When a pump's rotor is drawn down its 1:10 taper by a nut, the same nut must also clamp the upper bearing's inner ring, and this part passes the force on. It sits on a ground 17.002 mm shaft, between the inner ring (22.9 mm outside) and the rotor's flat face, which starts at 18 mm diameter; the gap is nominally 4 mm once the rotor has the 0.035 mm of interference it needs, but varies from rotor to rotor. The bearing's outer ring, from 30.9 mm, stands still while the rest turns at 33,000 rpm in vacuum.

The length matters most here. Interference of 0.035 mm on a 1:10 taper takes 0.35 mm of draw, so the rotor must meet the collar after just that travel. If the collar is too long, the taper stays loose; if it is too short, the bearing isn't clamped. An error of only 0.01 mm in the taper's diameter shifts the rotor by 0.1 mm, so the collar is nominally 4 mm and is faced to suit its own rotor.

It is turned from stainless 304, which is easy to face again and doesn't rust, and reamed to 17.03 mm, so it slides on with 0.03 mm of play. The outside is 22 mm. That keeps it on the inner ring, over 4 mm from the still outer one, and gives a contact ring 2 mm wide on the rotor.

The model, in build123d:

```python
"""Shaft collar. Faced to suit its rotor, so that this meets it after 0.35 of draw on the taper and clamps the upper bearing."""

from collections import namedtuple
from build123d import *

FIT = 0.03
Bearing = namedtuple("Bearing", "bore outside wide ball balls")
TOP = Bearing(17, 35, 10, 5.2, 13)
SHAFT_D = 22
COLLAR_H = 4


def turned(*corners):
    """A body of revolution about z, through corners (diameter, height)."""
    with BuildPart() as body:
        with BuildSketch(Plane.XZ):
            Polygon(*[(d / 2, z) for d, z in corners], align=None)
        revolve(axis=Axis.Z)
    return body.part


outside = SHAFT_D
bore = TOP.bore + FIT
high = COLLAR_H
z = 0

result = turned((bore, z), (outside, z), (outside, z + high), (bore, z + high))
```
